About 400 W of heat has to leave the closed motor of a router spindle through this tube, which grips the stator and stands in the body's 100 mm bore; 300 are needed a year. Measured up from the bore's floor, the stator, 86.12 mm in diameter, sits from 44 to 124 mm, an M5 set screw comes in radially at 84 mm and stops 44.7 mm from the axis, and a bearing seat spans the bore at 172 mm, its 85.8 mm lid and O-ring reaching down to 164 mm inside the tube. A fan sends 15 l/s of unfiltered air down between tube and body, in between four arms and out through four 64° arcs in the floor, 43.8 to 49.8 mm from the axis; the tube also holds 3.2 Nm of motor torque and warms from 20 to about 70 °C.

Only 7 mm lies between stator and body, so the surface comes from 72 short fins, 1.4 mm thick. Their channels are 2.5 mm wide at the root and 160 mm long, slow to mill one by one, but an extrusion die forms them all at once in 6063-T6. Together they pass about 960 mm²: the air moves at 0.015 / 0.00096 = 16 m/s and warms by 400 / (1.2 × 1005 × 0.015) = 22 K. The fins stop 6 mm short of both ends, so air spreads to every channel.

The stator's bore is turned to 86 mm, 0.12 mm under the core. Warming by 50 K frees 86 × 11e-6 × 50 = 0.05 mm, so the grip holds. An 84 mm bore below leaves a shoulder that places the core.

Over the core the fin tips are turned to 99.85 mm; the shrink fit widens them by 0.11 mm and leaves 0.04 mm for the bond. Elsewhere they are 99.5 mm and slide in freely. A 5.5 mm hole seats the set screw.

CAD program (FreeCAD, mm):

```python
"""Heat sink."""

import FreeCAD as App
import Part
from FreeCAD import Vector
from math import cos, radians, tan

WIDTH = 114
HALF = WIDTH / 2
NOSE_L = 19.5
COVER_T = 5.5
FLANGE_T = 7
MAIN_L = 198
FLOOR_T, SINK_D, SINK_ROOT_D, SINK_BORE = 22, 100, 90, 84
FINS, FIN_T, CHANNEL_R, GALLERY_L = 72, 1.4, 0.8, 6
CORE_L = 80
STATOR_D = 86
LOCK_D, LOCK_L, LOCK_SUNK = 5, 12, 0.3  # set screw that keys and earths the heat sink to the housing
LOCK_R = HALF - LOCK_L - LOCK_SUNK  # floor of its seat in the heat sink
SPIGOT_T = 4
BOND = 0.04
SINK_SWELL = 0.11  # by which the stator widens the heat sink
SCREWS = {2.5: (2.05, 2.9, 4.5, 2), 3: (2.5, 3.4, 5.5, 2.5), 4: (3.3, 4.5, 7, 3), 5: (4.2, 5.5, 8.5, 4), 6: (5, 6.6, 10, 5), 8: (6.8, 9, 13, 6)}
FLANGE_Z = NOSE_L + COVER_T
MAIN_Z = FLANGE_Z + FLANGE_T
SEAM_Z = MAIN_Z + MAIN_L
CORE_Z = 98
SINK_Z = MAIN_Z + FLOOR_T
LOCK_Z = CORE_Z + CORE_L / 2
SINK_L = SEAM_Z - SPIGOT_T - SINK_Z - 0.5
AXIS = Vector(0, 0, 1)


def section(*points):
    """Half section of a round piece through (diameter, height) points."""
    corners = [Vector(d / 2, 0, z) for d, z in points]
    return Part.Face(Part.makePolygon(corners + corners[:1]))


def gap_corners(count, tooth, start, end):
    """The gap between two of `count` parallel-sided teeth or fins, from the radius `start` to `end`."""
    lean = radians(180 / count)
    flank = [(x, x * tan(lean) - tooth / 2 / cos(lean)) for x in (start, end)]
    return [(x, -y) for x, y in flank] + flank[::-1]


def lock_hole(d, base):
    """Hole from the mounting face to the lock screw's tip, in a piece that begins at the height `base`"""
    return Part.makeCylinder(d / 2, HALF - LOCK_R, Vector(-HALF, 0, LOCK_Z - base), Vector(1, 0, 0))


def sink_channels(outside):
    """Air channels between the fins, out to the diameter `outside`. A fin lies under the lock screw."""
    corners = [Vector(x, y, 0) for x, y in gap_corners(FINS, FIN_T, SINK_ROOT_D / 2, outside / 2)]
    channel = Part.Face(Part.makePolygon(corners + corners[:1])).extrude(Vector(0, 0, SINK_L))
    root_edges = [e for e in channel.Edges
                  if e.Length > SINK_L - 1 and e.CenterOfMass.x < SINK_ROOT_D / 2 + 1]
    channel = channel.makeFillet(CHANNEL_R, root_edges)
    return [channel.rotated(Vector(), AXIS, (i + 0.5) * 360 / FINS) for i in range(FINS)]


SINK_STEP, GALLERY_D, FREE_D, BONDED_D = CORE_Z - SINK_Z, SINK_ROOT_D - 0.5, SINK_D - 0.5, SINK_D - BOND - SINK_SWELL
SINK_LOW = [(GALLERY_D, 0), (GALLERY_D, GALLERY_L), (FREE_D, GALLERY_L), (FREE_D, SINK_STEP - 1), (BONDED_D, SINK_STEP)]
SINK_HIGH = [(BONDED_D, SINK_STEP + CORE_L), (FREE_D, SINK_STEP + CORE_L + 1), (FREE_D, SINK_L - GALLERY_L),
             (GALLERY_D, SINK_L - GALLERY_L), (GALLERY_D, SINK_L)]
SINK_INSIDE = [(STATOR_D + 1.2, SINK_L), (STATOR_D, SINK_L - 2), (STATOR_D, SINK_STEP), (SINK_BORE, SINK_STEP)]

sink = section((SINK_BORE, 0), *SINK_LOW, *SINK_HIGH, *SINK_INSIDE).revolve(Vector(), AXIS, 360)
sink = sink.rotated(Vector(), AXIS, 180 / FINS)  # the seam falls in a channel, so that no fin tip is split
sink = sink.cut(sink_channels(SINK_D + 2))
sink = sink.cut(lock_hole(SCREWS[LOCK_D][1], SINK_Z))

result = sink
Part.show(result)
```
